A camera's circuit board is screwed flat against a painted aluminium plate, and vibration would soon rub through to the copper on its back. Put something between them.

Coordinates are on the board's back, x from its middle line, y upward, in mm. The board is 29 wide from y 4.2 to 18.5, then 35 wide up to 43. Two M2 screws clamp the stack at (±11.7, 7.6). Rows of solder tails and pins stick out of the back at x ±11.4 and ±15.2, between y 19.9 and 37.7. They pass through two windows in the plate, which span x 9.5 to 17.1 on each side, y 17.8 to 39.8.

It sees 5 V, indoors. The board must stay flat when the screws are tight. 4,000 a year.

For 5 V any film insulates; what counts is that it resists rubbing and doesn't squash under the screws. Black PET, 0.5 thick, does both, and a steel-rule die cuts one piece a stroke with hardly any tooling cost.

The shape is an upturned T. The foot is 29 wide, from y 3.1, just past the board's lower edge, to 17.5, just below the windows. The stem is 19 wide and covers the metal between the windows up to the board's top, 1.6 mm clear of the nearest pins. Where the stem doesn't reach, the film's thickness still holds the board 0.5 off the plate.

At the screws I cut notches open to the side, 3 wide, instead of holes. A 2.4 hole there would leave a 1.6 mm strip at the edge, poor for a rule die; this way the strip below each notch is 3. All corners have a 1 mm radius, which the bent rule can follow.

The part in OpenSCAD (millimetres):

```openscad
// Carrier insulator. Keeps the copper on the carrier's back off the aluminium bracket

$fn = 96;

M2_CLEAR = 2.2;
CUT_SPARE = 0.2;
M2_CUT = M2_CLEAR + CUT_SPARE;
CAMERA_PLATE_TOP = 43;
CARRIER_FOOT_W = 29;
CARRIER_STEP = 18.5;
CARRIER_SCREWS = [[11.7, 7.6], [-11.7, 7.6]];
INSULATOR_T = 0.5;
INSULATOR_W = 19;
INSULATOR_WEB = 3;
INSULATOR_CORNER = 1;

// An outline that is symmetric about x = 0, from the corners of its right half.
function both_sides(half) =
    concat(half, [for (i = [len(half) - 1 : -1 : 0]) [-half[i][0], half[i][1]]]);

// Rounds the outer corners, then the inner ones.
module round_corners(r) {
    offset(r = -r) offset(delta = r)
        offset(r = r) offset(delta = -r)
            children();
}

// An upturned T between the carrier's pin rows, with a notch for each of its two screws.
module insulator_outline() {
    x = CARRIER_SCREWS[0][0];
    y = CARRIER_SCREWS[0][1];
    edge = CARRIER_FOOT_W / 2;
    low = y - INSULATOR_WEB / 2;
    high = y + INSULATOR_WEB / 2;
    inner = x - M2_CUT / 2;

    polygon(both_sides([
        [edge, low - INSULATOR_WEB],
        [edge, low],
        [inner, low],
        [inner, high],
        [edge, high],
        [edge, CARRIER_STEP - 1],
        [INSULATOR_W / 2, CARRIER_STEP - 1],
        [INSULATOR_W / 2, CAMERA_PLATE_TOP]
    ]));
}

module insulator() {
    linear_extrude(height = INSULATOR_T)
        round_corners(INSULATOR_CORNER)
            insulator_outline();
}

insulator();
```
